A sloping magazine of carton blanks hangs on two cross rods above a machine's deck. A pair of posts carries the lower rod; this is one of them.

- Foot: on the deck, 12 mm thick, which has an 11 mm hole for an M10 × 30 screw from below.
- Clamp: bore 30, 30 high, centred 350 above the deck. It must be free to slide and turn until it is drawn tight. It holds the rod beside the post, 30 mm from axis to axis.
- Cable clips, also bore 30, go on below the clamp.
- Load: magazine and blanks weigh 30 kg on four posts; allow 150 N on one. A hand loading blanks may push 100 N sideways at the clamp.
- The rod should give less than 1 mm.
- Clean, dry room. 120 a year.

Clamp and clips both ask for a round 30 mm post, so I saw it from 6061 bar and leave the surface as drawn. It is light, doesn't rust, and needs no turning on the outside.

The length is 365, which brings the top level with the top of the clamp. The clamp then grips over its whole 30 mm, and nothing stands above it.

The foot has one M10 thread, 22 deep. The screw reaches 18 mm into it, and the full 30 mm face sits on the deck.

A push of 100 N at 350 mm bends the post by about 0.5 mm, with 13 MPa at the foot. The 150 N of weight hangs 30 mm beside the post's axis, which adds 0.1 mm and 2 MPa. Together that is about 0.6 mm and 15 MPa, so the rod stays under its 1 mm. A tube would save a few hundred grams but would need a threaded plug.

CAD program (CadQuery, mm):

```python
"""Short post."""

import cadquery as cq

SILL_Z = 905
CARTON_W = 45
WIDTHS = (25, 70)
CREASE_Y = 110
BED_Z = 1135
SLIDES = {  # bore, stroke
    "pick": (20, 75), "lower cups": (20, 75), "top plate": (25, 125), "pre-bender": (16, 75),
    "inserter": (16, 75), "take-out": (20, 150), "ejector": (16, 200), "tuck guide": (16, 75),
}
SWING, SWING_Y, SWING_H = 45, 40, 50
LIFT_OFF = 12  # a blank is lifted so far off the suction cups that fetch it from the magazine
HANDOVER = SLIDES["lower cups"][1] - LIFT_OFF
PICK_R = BED_Z + HANDOVER - SILL_Z - SWING_H
GUIDE_T = 4
GUIDE_L = 465
GUIDE_START = 2.5
GUIDE_MID = GUIDE_START + GUIDE_L / 2
FLOOR_T = CREASE_Y - SWING_Y - CARTON_W
LEDGE_UP = WIDTHS[1] - CARTON_W  # the magazine's guides stand so far above the bars that carry them on the rods
ROD_PITCH = 210
ROD_DROP = 20
ROD_T = FLOOR_T - GUIDE_T - LEDGE_UP - ROD_DROP
MAGAZINE_POST_D = 30
CLAMP_H = 30
PITCH = {3: 0.5, 4: 0.7, 5: 0.8, 6: 1, 8: 1.25, 10: 1.5, 12: 1.75, 16: 2}


def blind(d, depth):
    """Holes that end in the drill's point."""
    return (
        cq.Workplane("XZ")
        .polyline([(0, 0), (d / 2, 0), (d / 2, depth), (0, depth + 0.3 * d)])
        .close()
        .revolve(360, (0, 0), (0, 1))
    )


def tap(d, depth):
    """Blind threads, drilled three pitches deeper."""
    thread = cq.Workplane("XY").circle(d / 2).extrude(depth)
    return thread.union(blind(round(d - PITCH[d] + 0.01, 1), depth + 3 * PITCH[d]))


def moved(place, points):
    return [(place * cq.Location(p)).toTuple()[0] for p in points]


MAGAZINE = cq.Location((0, SWING_Y, SILL_Z + SWING_H), (1, 0, 0), SWING) * cq.Location(
    (0, 0, PICK_R + SLIDES["pick"][1])
)
RODS = moved(MAGAZINE, [(0, ROD_T, GUIDE_MID + a * ROD_PITCH / 2) for a in (-1, 1)])
POST_LENGTHS = [round(rod[2] + CLAMP_H / 2 - SILL_Z) for rod in RODS]
level = 0

post = (
    cq.Workplane("XY")
    .circle(MAGAZINE_POST_D / 2)
    .extrude(POST_LENGTHS[level])
    .cut(tap(10, 22))
)

result = post
```
